One deck a machine, 200 a year, closes the top of a screwdriving head and carries its lift motor. Datum: seating plane z = 0, head's centreline x = 0, base plate's rear face y = 0, rearward positive. M5 threads in the base are at x -42 and -14, y -4.8; M4 threads in a bearing block at x 1 and 39, y -37. The block's top is 0.3 mm low, but its 26 mm bearing, at x 20, y -26.5, ends at z = 0; only its outer ring, beyond 20.9 mm, may be touched. The motor (40 mm flange, 30 pilot, M4 on a 46 circle, 0.66 kg) hangs 76.5 mm behind, with 6 mm of slack and 1 of take-up. Its belt, at z 15.4, pulls 170 N and must be out of reach from below. An ejector hangs from M4 screws at x -40 and 10, y 140. The cover's inside is 103 wide and ends at y 165.5; a shutter passes at y -66.5. The cover's M3 screws come in at z 4: at y 130 from both sides, at y -30 from the left (negative x) and at x -30 and 30 from behind. The head's earth wire ends on an M4 screw at x -24, y 106.

One plate can do four jobs here: motor mount, bearing retainer, ejector shelf and belt guard. I mill it from 7.94 mm 6061 plate, as wide as the cover's inside and 225.5 mm long, so it shuts the belt off from below. Its front edge stops at y -60, which leaves the shutter 6.5 mm.

The hole over the bearing is 21 mm, so the deck bears only on the outer ring. As the block lies 0.3 mm low, tightening its two screws nips the ring and no separate retainer is needed.

The motor's pilot and screws sit in slots with 7 mm of travel for fitting and tensioning the belt. The belt pulls 11.4 mm above the plate's middle, which makes 1.9 N m. Across the slots about 70 mm of width remains, so the stress is about 3 MPa. M3 threads in the edges hold the cover, and one hole takes an earth wire.

CAD program (CadQuery, mm):

```python
"""Z deck. Carries the Z motor, in slots that tension the belt, and the ejector; it shuts the belt off from fingers."""

import math
import cadquery as cq

SHEET = 1.52
PLATE_8 = 7.94
PLATE_10 = 9.53
PITCH = {3: 0.5, 4: 0.7, 5: 0.8, 6: 1, 8: 1.25, 16: 2}
CLEAR = {3: 3.4, 4: 4.5, 5: 5.5, 6: 6.6, 8: 9}
SERVO_PILOT = 30
SERVO_CIRCLE = 46
BELT_C = 76.5
BELT_SLACK, BELT_TAKE_UP = 6, 1  # a motor's way in its slots
COVER_W = 106
COVER_FRONT = -71
COVER_REAR = 167
Z_W = COVER_W - 2 * SHEET
Z_BASE_H = 316
Z_SCREW_U = 20
Z_SCREW_Y = -26.5
DECK_SCREWS = [(u, -PLATE_10 / 2) for u in (-42, -14)]
DECK_FRONT_SCREWS = [(Z_SCREW_U + u, -37) for u in (-19, 19)]
COVER_SCREWS = [(-PLATE_10 / 2, 28), (-PLATE_10 / 2, 258), (130, Z_BASE_H + PLATE_8 / 2)]
PANEL_SCREW = (-30, Z_BASE_H + PLATE_8 / 2)
EJECTOR_AT, EJECTOR_HOLES, LID_SCREW_U = (-15, 140), (-25, 25), 30
DECK_EARTH = (-24, 106)


def both(size):
    return (-size / 2, size / 2)


def grid(a, b):
    """The four corners of a hole pattern."""
    return [(x, y) for x in both(a) for y in both(b)]


def tapped(plane, origin, points, m, depth):
    """Blind threads; the core hole goes three pitches further."""
    core = round(m - PITCH[m], 1)
    return (
        cq.Workplane(plane, origin=origin)
        .pushPoints(points)
        .circle(m / 2)
        .extrude(depth)
        .pushPoints(points)
        .circle(core / 2)
        .extrude(depth + 3 * PITCH[m])
    )


SERVO_HOLES = grid(SERVO_CIRCLE / math.sqrt(2), SERVO_CIRCLE / math.sqrt(2))
Z_MOTOR_Y = Z_SCREW_Y + BELT_C
DECK_FRONT, DECK_REAR = COVER_FRONT + 11, COVER_REAR - SHEET

near, far = Z_MOTOR_Y - BELT_SLACK, Z_MOTOR_Y + BELT_TAKE_UP
run, middle = far - near, (near + far) / 2

deck = (
    cq.Workplane("XY", origin=(0, DECK_FRONT, 0))
    .box(Z_W, DECK_REAR - DECK_FRONT, PLATE_8, centered=(True, False, False))
    .faces(">Z")
    .workplane(origin=(0, 0, PLATE_8))
    .pushPoints([(Z_SCREW_U, Z_SCREW_Y)])
    .hole(21)
    .pushPoints([(Z_SCREW_U, middle)])
    .slot2D(run + SERVO_PILOT + 0.2, SERVO_PILOT + 0.2, 90)
    .cutThruAll()
    .pushPoints([(Z_SCREW_U + u, middle + y) for u, y in SERVO_HOLES])
    .slot2D(run + CLEAR[4], CLEAR[4], 90)
    .cutThruAll()
    .pushPoints(DECK_SCREWS)
    .hole(CLEAR[5])
    .pushPoints(DECK_FRONT_SCREWS + [(EJECTOR_AT[0] + u, EJECTOR_AT[1]) for u in EJECTOR_HOLES])
    .hole(CLEAR[4])
    .pushPoints([DECK_EARTH])
    .hole(4)
)

# Threads in the rear, left and right edges
deck = (
    deck.cut(tapped("XZ", (0, DECK_REAR, 0), [(u, PLATE_8 / 2) for u in both(2 * LID_SCREW_U)], 3, 6))
    .cut(tapped("YZ", (-Z_W / 2, 0, 0), [(y, PLATE_8 / 2) for y in (COVER_SCREWS[2][0], PANEL_SCREW[0])], 3, 6))
    .cut(tapped("ZY", (Z_W / 2, 0, 0), [(PLATE_8 / 2, COVER_SCREWS[2][0])], 3, 6))
)

result = deck
```
